Two facing circuit breakers take their current from a bar that lies deep behind them. This link bridges the gap. Datum: the breakers' tabs lie on the plane y = 0, with y positive toward the bar and x across.

- Each tab is held by an M5 screw from the front, at x −6.5 and +6.5, which enters 5.3 mm past y 0.
- The bar's front is at y 26. An M5 screw comes through it from behind at x 0 and enters 4.8 mm past that face.
- Each breaker draws up to 30 A.
- The rear part must pass, from the front, through a window in an insulator: x −9.5 to +20.3, 14.4 high.
- Each screw needs a tapped depth of at least 5 mm.
- Indoor. 84,000 a year.

Both ends need a flat face 26 mm apart, and the rear end must go in through a window. A C folded from one strip does it: a front limb under both tabs, a back at one side and a rear limb on the bar. The rear limb and back span x −9 to +20 and the strip is 14 wide, so they pass the window with a few tenths to spare.

The copper is 3 mm thick. Both breakers together draw 60 A, which is 1.4 A/mm² in the full 42 mm² and 2.2 beside a tapped hole, where 27 mm² are left.

Three millimetres is too little thread for M5. The die draws a 2 mm collar at each of the three holes, which makes the 5 mm asked. All collars point into the C, so both outer faces stay flat for the joints, and 16 mm remains between them.

At 84,000 a year a progressive die pierces, draws, taps and folds it. It is silvered afterwards.

The model, in FreeCAD:

```python
"""Centre connector. A C that reaches back to the centre bar; its collars stand inward."""

import FreeCAD as App
import Part
from FreeCAD import Vector

SIDES = (-1, 1)
M5 = 5
BAR_Y, CENTRE_BAR_Y = 8.5, 31.5  # fronts of the bars on either side and of this link's bar, measured from the breakers' seat, which lies at y = -5.5
FINGER_W, FINGER_T, FINGER_COLLAR, FINGER_BACK, LINE_X = 14, 3, 2, 18.5, 6.5
FINGER_Y, LINE_SCREWS = BAR_Y - FINGER_T, [(s * LINE_X, 0) for s in SIDES]

deep = CENTRE_BAR_Y - FINGER_Y
inside, outside = FINGER_BACK - FINGER_T / 2, FINGER_BACK + FINGER_T / 2
bend = 3  # inner radius

corners = [
    (-14, 0),
    (outside, 0),
    (outside, deep),
    (-9, deep),
    (-9, deep - FINGER_T),
    (inside, deep - FINGER_T),
    (inside, FINGER_T),
    (-14, FINGER_T),
]
points = [Vector(x, y, -FINGER_W / 2) for x, y in corners]
profile = Part.Face(Part.makePolygon(points + points[:1]))
finger = profile.extrude(Vector(0, 0, FINGER_W))

# Round both bends, inside and outside
for x, radius in ((inside, bend), (outside, bend + FINGER_T)):
    edges = [
        e for e in finger.Edges
        if abs(e.CenterOfMass.x - x) < 0.01 and abs(e.CenterOfMass.z) < 0.01
    ]
    finger = finger.makeFillet(radius, edges)

# Collars and their screw holes
collars, holes = [], []
for y, inward, screws in ((0, 1, LINE_SCREWS), (deep, -1, [(0, 0)])):
    for x, z in screws:
        base, direction = Vector(x, y, z), Vector(0, inward, 0)
        height = FINGER_T + FINGER_COLLAR
        collars.append(Part.makeCylinder((M5 + FINGER_T) / 2, height, base, direction))
        holes.append(Part.makeCylinder(M5 / 2, height, base, direction))

finger = finger.multiFuse(collars).removeSplitter()
finger = finger.cut(holes)

result = finger
Part.show(result)
```
